At 1,280 a year, this is the metal body inside the barrel rollers of an omnidirectional wheel. It carries a cured polyurethane tread, 56 mm in diameter at the middle and about 37 at the ends, which should be as thick as possible; inside, it runs on a 15 mm shaft through two drawn-cup needle bearings, 21 in outer diameter and 22 long, centred 53 mm either side of the middle, with a 3 mm seal of the same diameter outside each. Two thrust washers 136.6 mm apart set its length and need 0.3 mm of play at each end, and the load is up to 6.3 kN in normal rolling and 9 kN in a jolt.

Every millimetre of metal is taken from the tread, so I make the core as slim as the bearings allow. It is 28 mm across in the middle and 26 at the ends, which leaves 14 mm of polyurethane at the crown.

Drawn cups get their roundness from the bore around them, so the body is steel, S355. One bore of 20.95 mm runs right through and is reamed in one pass. Both bearings are then in line, and they and the seals press in from the ends with 0.05 mm of grip.

The wall is 3.5 mm in the middle. With 9 kN there, between bearings 106 apart, the moment is 239 N m and the tube sees 161 MPa, less than half its yield. It is turned half by half to 136 mm long, with a small chamfer at each mouth of the bore.

CAD program (build123d, mm):

```python
"""Roller core. Steel, to back the drawn cups, and slim, to leave room for the tread."""

from build123d import *

ROLLER_L = 136
CORE_D, CORE_END_D = 28, 26
NEEDLE_OD = 21
TIGHT = 0.05


def barrel(crown_d, end_d, bevel=0):
    """Half a roller's section: an arc that swells from the ends to the middle. A bevel, if one is given, runs from it down to the core's end; the core itself has none."""
    half, end = ROLLER_L / 2 - bevel, ROLLER_L / 2
    shoulder = [(end_d / 2, half), (CORE_END_D / 2 + 1, end), (0, end)] if bevel else [(end_d / 2, end), (0, end)]
    with BuildSketch(Plane.XZ) as sketch:
        with BuildLine():
            ThreePointArc((end_d / 2, -half), (crown_d / 2, 0), (end_d / 2, half))
            Polyline(*shoulder, *[(r, -z) for r, z in shoulder[::-1]])
        make_face()
    return sketch.sketch


with BuildPart() as core:
    revolve(barrel(CORE_D, CORE_END_D), Axis.Z)
    Cylinder((NEEDLE_OD - TIGHT) / 2, ROLLER_L, mode=Mode.SUBTRACT)
    chamfer([e for e in core.edges().filter_by(GeomType.CIRCLE) if e.radius < NEEDLE_OD / 2], 0.3)

result = core.part
```
